A rotary switch is a stack of moulded rings, 57 mm across, on four tie rods. Two of these parts go between the rings of every switch and keep its turning parts in line.

- Each carries a 20 mm journal on the stack's axis, which turns by hand through 135°. Play may be up to 0.4 mm.
- The front one also stops a 23 mm collar on that journal. Someone leaning on the handle presses the collar against it with 100 N.
- Behind the front one, the next ring supports it only outside a 44 mm circle.
- The rods lie at radius 23, every 90°. Each wears an insulating sleeve, 5.6 across, that must pass through whole.
- It may take up no more than 3 mm of the stack's length.

The switch is used indoors at 5 to 40 °C. Yearly need is 1,200.

The part is a flat disc with five holes, so a laser cuts it complete from steel sheet, and zinc protects it. Steel is chosen because the disc must be thin and still stop the collar.

At 2 mm it is stiff enough. The collar presses near the bore, about 11 mm inside the ring that supports the disc. Spread over the 68 mm length of the collar's ledge, 100 N × 11 mm / 68 mm is 16 N·mm per millimetre, and a 2 mm sheet then sees about 25 MPa.

The bore is 20.3, which gives the journal 0.3 play and leaves a ledge 1.35 wide for the collar. The disc matches the stack's 57 mm. The rod holes are 5.8, so the sleeves slide through uncut, and 2.6 mm of metal remains outside them.

The part in CadQuery (millimetres):

```python
"""Bearing plate."""

import cadquery as cq

CORE = 57
TIE_RADIUS = 23
SLEEVED_HOLE = 5.8
PLATE = 2
ROTOR = 20
ROTOR_PLAY = 0.3

result = (
    cq.Workplane("XY")
    .circle(CORE / 2)
    .circle((ROTOR + ROTOR_PLAY) / 2)
    .polarArray(TIE_RADIUS, 45, 360, 4)
    .circle(SLEEVED_HOLE / 2)
    .extrude(PLATE)
)
```
